Three joints of a heavy robot use the same servo motor, and each needs the gear on its shaft. One design must serve all three. Distances run from the shaft's shoulder toward its free end.

- Shaft: 32 mm diameter, 52 mm long from the shoulder, with a key 10 x 8 x 45 that stands 3 mm proud, and an M12 thread in its end.
- Mating wheels: module 2, 20° pressure angle, 24 mm wide, lying from 29 to 53 mm. One has 121 teeth at 150 mm centre distance; two have 41 teeth at 70 mm.
- Torque: 50 N m lasting, 120 N m at peak, both ways, up to 4,500 rpm.
- The motor is fitted with the gear on it, through a 66 mm hole.
- Oil lubrication.
- 900 a year.

Both centre distances give 29 teeth: 2 x (29 + 121)/2 = 150 and 2 x (29 + 41)/2 = 70. The tip diameter is then 62 mm, which passes the 66 mm hole with 2 mm all round.

At peak the teeth carry 120/0.029 = 4.1 kN. Over 24 mm of face that is about 240 MPa at the root by Lewis, and it reverses. So the gear is turned and hobbed from 16MnCr5, then case-hardened.

The teeth sit at the far end of a 48 mm hub. Over the keyway the hub still has 4.7 mm of wall in the middle, and 4.1 mm at the keyway's corners, where it is thinnest. The keyway runs right through, so it can be broached.

Total length is 53 mm, 1 mm more than the shaft. An end washer under the M12 screw therefore presses on the pinion, not on the shaft, and clamps it against the shoulder.

The model, in build123d:

```python
"""Motor pinion."""

import math
from typing import NamedTuple
from build123d import *

class Motor(NamedTuple):
    """An AC servo with brake and resolver. Its z = 0 is the flange's face, and the shaft points to -z."""
    frame: float
    length: float
    flange_t: float
    spigot_d: float
    pcd: float
    m: int
    shaft_d: float
    shaft_l: float
    key: tuple  # width, height, length
    end_m: int
    torque: tuple  # lasting at stall, at peak, and of the brake, N m
    rpm: int  # at most
    power_m: int  # thread of the power socket
    swivel: float = 0  # of its two angled sockets


def spaced(count, first=0):
    return tuple(first + 360 * k / count for k in range(count))


LEAD_IN = 0.8
BIG_MOTOR = Motor(190, 310, 16, 180, 215, 12, 32, 58, (10, 8, 45), 12, (50, 120, 90), 4500, 40)
MODULE = 2
BACKLASH = 0.1
GEAR_W = 24
PINION_TEETH = 29
PINION_L = 53
PINION_HUB = 48
KEY_ROOM = 3.3


def polar(radius, angle, centre=(0, 0)):
    return centre[0] + radius * math.cos(math.radians(angle)), centre[1] + radius * math.sin(math.radians(angle))


def level(z):
    return Plane.XY.offset(z)


def outline(corners):
    """A face through corners (x, y, radius); a radius that doesn't fit is made as large as it can be."""
    points, spans = [Vector(c[0], c[1]) for c in corners], []
    ways = [(b - a).normalized() for a, b in zip(points, points[1:] + points[:1])]
    halves = [math.radians(ways[k - 1].get_angle(ways[k])) / 2 for k in range(len(points))]
    backs = [c[2] * math.tan(h) for c, h in zip(corners, halves)]
    room = [min(1, (points[k] - points[k - 1]).length / max(backs[k] + backs[k - 1], 1e-9)) for k in range(len(points))]
    for k, p in enumerate(points):
        back = backs[k] * min(room[k], room[(k + 1) % len(points)])
        spans.append((p - ways[k - 1] * back, p + ways[k] * back))
    edges = []
    for k, (a, b) in enumerate(spans):
        if (a - spans[k - 1][1]).length > 1e-6:
            edges.append(Edge.make_line(spans[k - 1][1], a))
        if (b - a).length > 1e-6:
            edges.append(Edge.make_tangent_arc(a, ways[k - 1], b))
    face = Face(Wire(edges))
    return face if face.normal_at().Z > 0 else -face


def panel(x0, x1, y0, y1, radius):
    return outline([(x0, y0, radius), (x1, y0, radius), (x1, y1, radius), (x0, y1, radius)])


def stepped(start, *steps, edge=LEAD_IN, hand=1):
    """Corners (radius, height) of steps (diameter, end) from start upward, with every outer edge chamfered; hand is -1 in a bore."""
    corners = []
    for k, (d, end) in enumerate(steps):
        r, sizes = d / 2, [None, *(s[0] for s in steps), None]
        first, last = (other is None or hand * (d - other) > 2 * edge for other in (sizes[k], sizes[k + 2]))
        corners += [(r - hand * edge, start), (r, start + edge)] if first else [(r, start)]
        corners += [(r, end - edge), (r - hand * edge, end)] if last else [(r, end)]
        start = end
    return corners


def bored(start, *steps, edge=LEAD_IN):
    return stepped(start, *steps, edge=edge, hand=-1)


class Turned(NamedTuple):
    outside: list
    inside: list = ()
    grooves: list = ()  # floor diameter, mouth diameter, from, to

    def section(self):
        axis = [(0, self.outside[0][1]), (0, self.outside[-1][1])]
        face = Face(Wire.make_polygon([Vector(*p) for p in [*self.outside, *(self.inside or axis)[::-1]]]))
        for floor, mouth, z0, z1 in self.grooves:
            face -= panel(*sorted((floor / 2, mouth / 2 + math.copysign(1, mouth - floor))), z0, z1, 0)
        return Plane.XZ * face


def tip_d(teeth):
    return MODULE * (teeth + 2)


def tooth_gaps(teeth):
    """The gaps between involute teeth of 20 degrees; the first lies on +x."""
    pitch_r = MODULE * teeth / 2
    base_r, root_r, tip_r = pitch_r * math.cos(math.radians(20)), pitch_r - 1.25 * MODULE, pitch_r + MODULE + 0.2
    involute = lambda r: math.degrees(math.tan(math.acos(base_r / r)) - math.acos(base_r / r))
    flank = [Vector(*polar(r, 90 / teeth + math.degrees(BACKLASH / 2 / pitch_r) + involute(r) - involute(pitch_r))) for r in (max(base_r, root_r + 0.3 * MODULE), pitch_r, tip_r)]
    root = Vector(root_r, flank[0].Y - 0.35 * MODULE)
    half = [Edge.make_tangent_arc(root, (0, 1, 0), flank[0]), Edge.make_three_point_arc(*flank)]
    across = [Edge.make_line(p, (p.X, -p.Y)) for p in (root, flank[2])]
    gap = Face(Wire([*half, *(e.mirror(Plane.XZ) for e in half), *across]))
    return [Rot(0, 0, a) * gap for a in spaced(teeth)]


def cut_teeth(teeth, z0, z1):
    add([Solid.extrude(level(z0) * gap, (0, 0, z1 - z0)) for gap in tooth_gaps(teeth)], mode=Mode.SUBTRACT, clean=False)


def cut_keyway(bore, width, length):
    add(Solid.extrude(panel(0, bore / 2 + KEY_ROOM, -width / 2, width / 2, 0), (0, 0, length)), mode=Mode.SUBTRACT)


PINION = Turned(stepped(0, (PINION_HUB, PINION_L - GEAR_W), (tip_d(PINION_TEETH), PINION_L)), bored(0, (BIG_MOTOR.shaft_d, PINION_L)))

with BuildPart() as pinion:
    revolve(PINION.section(), Axis.Z)
    cut_keyway(BIG_MOTOR.shaft_d, BIG_MOTOR.key[0], PINION_L)
    cut_teeth(PINION_TEETH, PINION_L - GEAR_W, PINION_L)

result = pinion.part
```
